What touches the floor under a 1.5 t pallet truck is yours to design. The drive wheel carries 6,250 N at up to 6 km/h, and drives, brakes and steers on the spot. In a skid it transmits 394 N m.

The iron rim is 185 mm outside and 76 wide. It has six grooves, 3 wide and 0.8 deep, at 6, 18 and 30 mm either side of its middle. The axle stands 105 mm above the floor. A fixed iron arch passes over the wheel at 108 mm from the axle, and the hub behind the rim begins 1 mm past its edge.

Floors are concrete, dirty and sometimes wet, with joints and small stones. The tyre is replaced together with its rim. We use 40,000 a year, plus spares.

With the axle at 105 mm and the arch at 108, there is room only for a solid tyre: 210 mm outside and 12.5 thick on the rim. An air tyre has no depth to work in.

I use a polyurethane rubber of 92 Shore A, poured round the primed rim and cured in a heated mould. It is hard enough for the load and still grips concrete. The width is the rim's full 76 mm, so nothing overhangs toward the hub. Shoulders of 4.5 mm radius leave a 67 mm flat tread, which carries 6,250 / 67 = 93 N per mm of width. The rounding keeps the edges from tearing when the wheel is steered on the spot.

The bond transmits the torque. The material also fills the rim's six grooves, and these ribs stop the tread from creeping sideways if the bond starts to fail at an edge.

CAD program (FreeCAD, mm):

```python
"""Tyre."""

import FreeCAD as App
import Part
from FreeCAD import Vector

TYRE_D, TYRE_W, TYRE_EDGE = 210, 76, 4.5
RIM_D = 185
BOND_GROOVE, BOND_GROOVES_Z = (3, 0.8), range(-30, 31, 12)  # key the tread to the rim


def bond_grooves():
    width, depth = BOND_GROOVE
    grooves = []
    for z in BOND_GROOVES_Z:
        base = Vector(0, 0, z - width / 2)
        ring = Part.makeCylinder(RIM_D / 2, width, base)
        grooves.append(ring.cut(Part.makeCylinder(RIM_D / 2 - depth, width, base)))
    return grooves


base = Vector(0, 0, -TYRE_W / 2)
tyre = Part.makeCylinder(TYRE_D / 2, TYRE_W, base)
tyre = tyre.makeFillet(TYRE_EDGE, [e for e in tyre.Edges if isinstance(e.Curve, Part.Circle)])
tyre = tyre.cut(Part.makeCylinder(RIM_D / 2, TYRE_W, base))
tyre = tyre.fuse(bond_grooves()).removeSplitter()

result = tyre
Part.show(result)
```
